Needed: a ring that closes the lower end of a leg's drive housing and carries the leg's force into its foot. Datum: leg axis, underside at z = 0.

- Foot, below: 94 mm in diameter, with a 47.85 mm boss 3 mm high and six M5 threads on a 66 mm circle, from 30°.
- Housing, above: 110 mm outside, 84 mm bore. Its face lies at z = 6.
- Fifteen M4 screws come down through the housing on a 101 mm circle at 22.5° pitch, their tips at z = 1. The place at the housing's own 0° has none.
- The housing is fitted turned by 67.5° on some legs and 180° on others.
- A belt runs inside the housing from z = 14 up.
- Both joints must keep out water and dust.
- Load: 8 kN peak in work and 25 kN at worst in a stall, push or pull. 36 a year.

Because the housing sits at two angles, the place without a screw moves round the ring. Both turns are multiples of 22.5°, so I tap all sixteen places M4 and one pattern serves every leg. In a stall each of the fifteen screws carries 25,000/15 = 1,667 N on 5 mm of thread, which steel C45 holds.

The ring is turned in two chuckings: Ø110 outside, 48 mm bore, 6 mm thick. A lip 2 mm high, Ø83.96, centres the housing. Its inside is Ø78, so the M5 heads, which reach 37.25 mm from the axis, fit within it. They stand 5 mm high, 3 mm below the belt.

Each face has a groove 2 mm wide and 1.15 mm deep for an O-ring of 1.5 mm cord, squeezed by 23 %. The lower one still lies on the foot's Ø94 face.

The model, in build123d:

```python
"""Foot flange."""

from math import cos, radians, sin
from build123d import *

CLEAR = {3: 3.4, 4: 4.5, 5: 5.5, 6: 6.6, 8: 9}
PLAY = 0.04  # comes off a spigot or a sliding shaft
LEAD_IN = 0.5
HOUSING_D = 110
RING_PCD, RING_SCREWS, RING_THREAD = 101, 16, 4
FOOT_BOSS_D = 48
FOOT_PCD = 66
FOOT_SCREWS = 6
FOOT_THREAD = 5
FLANGE_T = 6
PILOT_D, PILOT_L, PILOT_BORE = 84, 2, 78
ORING_BORE, ORING_CORD, GROOVE_W, GROOVE_DEPTH = 88, 1.5, 2, 1.15
DOWN = (Align.CENTER, Align.CENTER, Align.MAX)


def polar(r, angle, z=0):
    return Vector(r * cos(radians(angle)), r * sin(radians(angle)), z)


def circle_of(diameter, count, start=0):
    return [tuple(polar(diameter / 2, start + 360 * k / count))[:2] for k in range(count)]


def at_z(z, spots=((0, 0),)):
    return [Pos(x, y, z) for x, y in spots]


RING_SPOTS = circle_of(RING_PCD, RING_SCREWS)
FOOT_SPOTS = circle_of(FOOT_PCD, FOOT_SCREWS, 30)


def holes(places, d, depth=None):
    with Locations(*places):
        Hole(d / 2) if depth is None else Cylinder(d / 2, depth, align=DOWN, mode=Mode.SUBTRACT)


def section(*corners):
    """Half section of a turned piece from (diameter, z) corners; a third value is a chamfer, or a radius if negative."""
    with BuildSketch(Plane.XZ) as half:
        Polygon(*[(d / 2, z) for d, z, *_ in corners], align=None)
        for d, z, *edge in corners:
            if edge:
                corner = half.vertices().sort_by_distance((d / 2, z, 0))[0]
                chamfer(corner, edge[0]) if edge[0] > 0 else fillet(corner, -edge[0])
    return half.sketch


def oring_groove(z):
    with BuildSketch(Plane.XY.offset(z)) as groove:
        Circle((ORING_BORE + ORING_CORD + GROOVE_W) / 2)
        Circle((ORING_BORE + ORING_CORD - GROOVE_W) / 2, mode=Mode.SUBTRACT)
    return groove.sketch


def foot_flange_section():
    top = FLANGE_T + PILOT_L
    return section(
        (FOOT_BOSS_D, 0, LEAD_IN), (HOUSING_D, 0, LEAD_IN), (HOUSING_D, FLANGE_T), (PILOT_D - PLAY, FLANGE_T), (PILOT_D - PLAY, top, LEAD_IN),
        (PILOT_BORE, top, LEAD_IN), (PILOT_BORE, FLANGE_T), (FOOT_BOSS_D, FLANGE_T))


with BuildPart() as flange:
    revolve(foot_flange_section(), Axis.Z)
    extrude(oring_groove(0), amount=GROOVE_DEPTH, mode=Mode.SUBTRACT)
    extrude(oring_groove(FLANGE_T), amount=-GROOVE_DEPTH, mode=Mode.SUBTRACT)
    holes(at_z(0, FOOT_SPOTS), CLEAR[FOOT_THREAD])
    holes(at_z(0, RING_SPOTS), RING_THREAD)

result = flange.part
```
